Design the link that carries the knee drive's force down to the shin of a running robot.

- It joins two parallel 16 mm pins, 180 mm apart, and swings on both. Lined bushes for them are 18 mm outside and 12 long.
- Gaps: 13 mm at the upper pin, 14 mm at the lower.
- Knee fully bent, on its stop: a 20 mm pin crosses behind the link, 52 mm above the lower pin. Its axis is 18.4 mm behind the line through the link's pins. A 20 mm rubber buffer crosses 43 mm below the upper pin, with its axis as far behind the line. Do not touch either.
- Knee straight: the same buffer crosses 33 to 34 mm above the lower pin, with its axis 21 mm behind the line. The link must clear it there, and press it lightly 3° later, at 18.4 mm.
- Knee half bent: a cover lies in front of the line, by 22 mm at 60 mm above the lower pin and by 25 mm at mid-length. Do not touch it.
- Force along the line: 7.4 kN in each landing, 21 kN at the drive's peak.
- Road dust and splashes. Yearly need: 40.

A straight bar 22 mm wide would foul the knee pin: 18.4 - 11 - 10 leaves -2.6 mm. So the link bows forward by 11 mm, which leaves about 2.7 mm at the stop. The buffer is then only 0.9 mm from the rear edge. In front, the link passes the cover with about 2 mm to spare, so it can't bow much further. The same rear edge clears the buffer by 1.6 mm with the knee straight and squeezes it by about 1 mm at the stop.

The bow adds bending. The middle is 22 × 12 mm with a flute 12 wide and 3.5 deep in each face, which leaves 180 mm². A landing gives 41 MPa of direct stress and 93 of bending, 134 in all. The rare 21 kN peak gives about 380 MPa, so I take 7075-T6, which yields near 500.

The eyes have a radius of 16 mm, leaving 7 mm round the bushes. I mill the link from plate in two set-ups and ream both eyes in the first, so that they stay parallel. Then it is anodised.

CAD program (CadQuery, mm):

```python
"""Knee link."""

import math
import cadquery as cq

THIGH = 425
SIDES = {1: "left", -1: "right"}
LINK_BUSH = 18
KNEE_DRIVE_Z = -245
LINK_T = 12
LINK_EYE = 16
LINK_W = 22
LINK_BOW = 11
LINK_FLUTE = (12, 3.5)


def belt(wheels):
    """An outline that runs anticlockwise round wheels (x, y, radius): a negative radius is a hollow."""
    lines = []
    for (xa, ya, ra), (xb, yb, rb) in zip(wheels, wheels[1:] + wheels[:1]):
        way = math.atan2(yb - ya, xb - xa) - math.asin((rb - ra) / math.hypot(xb - xa, yb - ya))
        ox, oy = math.sin(way), -math.cos(way)
        lines.append(((xa + ox * ra, ya + oy * ra), (xb + ox * rb, yb + oy * rb)))
    outline = cq.Workplane("XY").moveTo(*lines[0][0])
    for (_, end), (start, _) in zip(lines, lines[1:] + lines[:1]):
        outline = outline.lineTo(*end).tangentArcPoint(start, relative=False)
    return outline.close()


def make_knee_link():
    """Bowed forward, so that it clears the knee pin at full bend. It lies flat: x runs down from the upper pin to the lower one, and y is forward."""
    length, sweep = THIGH + KNEE_DRIVE_Z, 120
    part = belt([
        (0, 0, LINK_EYE),
        (length / 2, LINK_BOW - LINK_W / 2 - sweep, -sweep),
        (length, 0, LINK_EYE),
        (length / 2, LINK_BOW + LINK_W / 2 - 60, 60),
    ]).extrude(LINK_T / 2, both=True)
    for k in SIDES:
        flute = (
            cq.Workplane("XY", origin=(0, 0, k * LINK_T / 2))
            .moveTo(28, LINK_BOW / 3)
            .threePointArc((length / 2, LINK_BOW), (length - 28, LINK_BOW / 3))
            .offset2D(LINK_FLUTE[0] / 2)
            .extrude(-k * LINK_FLUTE[1])
        )
        part = part.cut(flute)
    bushes = (
        cq.Workplane("XY")
        .pushPoints([(0, 0), (length, 0)])
        .circle(LINK_BUSH / 2)
        .extrude(LINK_T, both=True)
    )
    return part.cut(bushes)


result = make_knee_link()
```
